Where a robot's outside cable conduit reaches the tool, it needs a fixed point that turns with the tool and survives a 50 N snag. The bracket sits between the robot's tool face, a 63 mm boss, and the 63 mm flange of a tool post. Four M6 screws on a 50 mm circle, at 45° to the axes, clamp the stack; a 6 mm dowel passes on the same circle at 90°. The post's 31.44 mm pilot must pass through to centre itself in the tool face. Above the boss, from 6.5 mm up, the robot's body is 102 mm across. The conduit holder has a 26 × 30 mm foot with one M5 screw, centred 17 mm above the tool face and 80 mm out at 180°; the conduit runs 30 mm beyond it, parallel to the tool axis. The robot is collaborative, so people work within its reach. Workshop use, 100 a year.

One flat clamped face and one upright face for the holder make this a sheet part with a single fold. It is laser-cut from 3 mm stainless 304, which needs no paint in the clamped joint.

A 63 mm disc matches the boss and the post. Its middle hole is 32 mm and all five holes on the circle are 6.6 mm, so pilot and dowel pass freely and the post is still placed by the tool face alone.

From the disc, a 50 mm wide arm runs out to 80 mm and turns up 33 mm, toward the robot. The upright stands 26 mm clear of the robot's body, room for the M5 nut. Its 5.5 mm hole is 20 mm above the bracket's underside.

Square top corners on the upright would swing 84 mm from the tool axis, where they could cut someone beside the robot. They are rounded to 10 mm, which still clears the holder's 26 mm wide foot, and all cut edges are deburred before the fold.

A 50 N pull along the conduit acts 78.5 mm from the clamped edge. The bending stress is 50 × 78.5 / 75 = 52 MPa, well below this steel's yield.

CAD program (build123d, mm):

```python
"""Hose bracket. z = 0 is its underside, on the post's flange; the tool face lies on its top, at z = 3. All cut edges are deburred."""

import math
from build123d import *

CLEAR = {3: 3.4, 4: 4.5, 5: 5.5, 6: 6.6, 8: 9}
TOOL_BOSS = 63
TOOL_PCD = 50
TOOL_PILOT = 31.5
TOOL_ANGLES = (45, 135, 225, 315)
TOOL_DOWEL_ANGLE = 90
BRACKET_OUT, BRACKET_UP, BRACKET_W, BRACKET_HOLE, BRACKET_T, BRACKET_R = 80, 33, 50, 20, 3, 4
BRACKET_CORNER = 10  # the upright's top corners, which people can touch
UP, DOWN = (Align.CENTER, Align.CENTER, Align.MIN), (Align.CENTER, Align.CENTER, Align.MAX)
CUT = Mode.SUBTRACT
TO_LEFT = Rot(0, -90, 0)


def polar(d, angle):
    return d / 2 * math.cos(math.radians(angle)), d / 2 * math.sin(math.radians(angle))


def circle_of(d, angles, z=0, turn=Location()):
    return [Pos(*polar(d, a), z) * turn for a in angles]


def folded(path, thickness, radius, plane):
    """The section of a bent sheet, from the corners of its outer face, which turns left at each bend."""
    ways = [(Vector(b) - Vector(a)).normalized() for a, b in zip(path, path[1:])]
    left = [Vector(-w.Y, w.X) for w in ways]
    inner = [Vector(p) + (a + b) * (thickness / (1 + a.dot(b))) for p, a, b in zip(path, [left[0], *left], [*left, left[-1]])]
    with BuildSketch(plane) as sketch:
        Polygon(*path, *[(p.X, p.Y) for p in reversed(inner)], align=None)
        for corners, r in ((inner[1:-1], radius), (path[1:-1], radius + thickness)):
            fillet([sketch.vertices().sort_by_distance(Vector(c))[0] for c in corners], r)
    return sketch.sketch


def drill(places, d, depth):
    """Holes that go in along -Z of each place."""
    with Locations(*places):
        Cylinder(d / 2, depth, align=DOWN, mode=CUT)


with BuildPart() as bracket:
    extrude(folded([(-BRACKET_OUT, BRACKET_UP), (-BRACKET_OUT, 0), (0, 0)], BRACKET_T, BRACKET_R, Plane.XZ), BRACKET_W / 2, both=True)
    fillet(bracket.edges().filter_by(Axis.X).group_by(Axis.Z)[-1], BRACKET_CORNER)
    Cylinder(TOOL_BOSS / 2, BRACKET_T, align=UP)
    drill([Pos(0, 0, BRACKET_T)], TOOL_PILOT + 0.5, BRACKET_T)
    drill(circle_of(TOOL_PCD, [*TOOL_ANGLES, TOOL_DOWEL_ANGLE], BRACKET_T), CLEAR[6], BRACKET_T)
    drill([Pos(-BRACKET_OUT, 0, BRACKET_HOLE) * TO_LEFT], CLEAR[5], BRACKET_T)

result = bracket.part
```
